A thruster's propeller rotor runs on a water-lubricated bush round a fixed titanium housing. Titanium galls, so a separate journal is needed between the two. Distances run tailward from the shoulder on the housing.
- Housing seat: 33.44 mm diameter, from 0 to 7.5 mm, with a 0.3 mm radius in the corner at the shoulder. The housing is smaller behind it.
- Bush: phenolic laminate, 36 mm bore before it is pressed into the rotor, from 1 to 8 mm. Pressing and soaking close it slightly.
- The rotor turns at 2,000 r/min either way and weighs about 0.6 kg. A second bearing shares the load.
- The rotor is slid on from the tail, and may arrive askew.
- The journal is a wear part, to be changed without harm to the housing.
- It works in seawater with fine sand. 350 a year.

At 36 mm and 2,000 r/min the surface runs at 3.8 m/s, so sand is the enemy more than load. I want a hard face on a metal that stands the sea: 316, turned and bored from hollow bar, with hard chrome on the journal.

The ring is 7.5 mm long and covers the whole seat. Its outside is 35.8 mm, 0.2 mm under the bush. Chrome, the pressed bush and swelling each take a share of that play. The bore is 33.5 mm, which leaves 0.06 mm for retaining compound. Warming releases it, so a worn journal comes off without a cut in the titanium. The wall is 1.15 mm.

A 0.5 mm chamfer on the tail end catches a tilted rotor. The other outside edge is only broken by 0.2 mm.

The part in build123d (millimetres):

```python
"""Front sleeve."""

import math
from build123d import *

SEAM = 0.2  # edge break at each seam
LEAD_IN = 0.3
FRONT_BUSH = (36, 40, 7)
FRONT_PLAY = 0.2
JOURNAL_LEAD = 0.5
FRONT_SEAT_D = 33.5
FRONT_SLEEVE_L = 7.5


def C(size=LEAD_IN):
    """A chamfer on a corner of a section."""
    return chamfer, size


def corner_near(sketch, x, y):
    return min(sketch.vertices(), key=lambda v: math.hypot(v.X - x, v.Y - y))


def section(*corners):
    """The half section of a turned piece. Each corner is (diameter, z), with C() if it is broken."""
    with BuildSketch(Plane.XZ) as half:
        Polygon(*[(d / 2, z) for d, z, *_ in corners], align=None)
        for d, z, *broken in corners:
            for operation, size in broken:
                operation(corner_near(half, d / 2, z), size)
    return half.sketch


outside = FRONT_BUSH[0] - FRONT_PLAY
with BuildPart() as sleeve:
    body = section((FRONT_SEAT_D, 0, C()), (outside, 0, C(SEAM)), (outside, FRONT_SLEEVE_L, C(JOURNAL_LEAD)), (FRONT_SEAT_D, FRONT_SLEEVE_L, C(SEAM)))
    revolve(body, Axis.Z)

result = sleeve.part
```
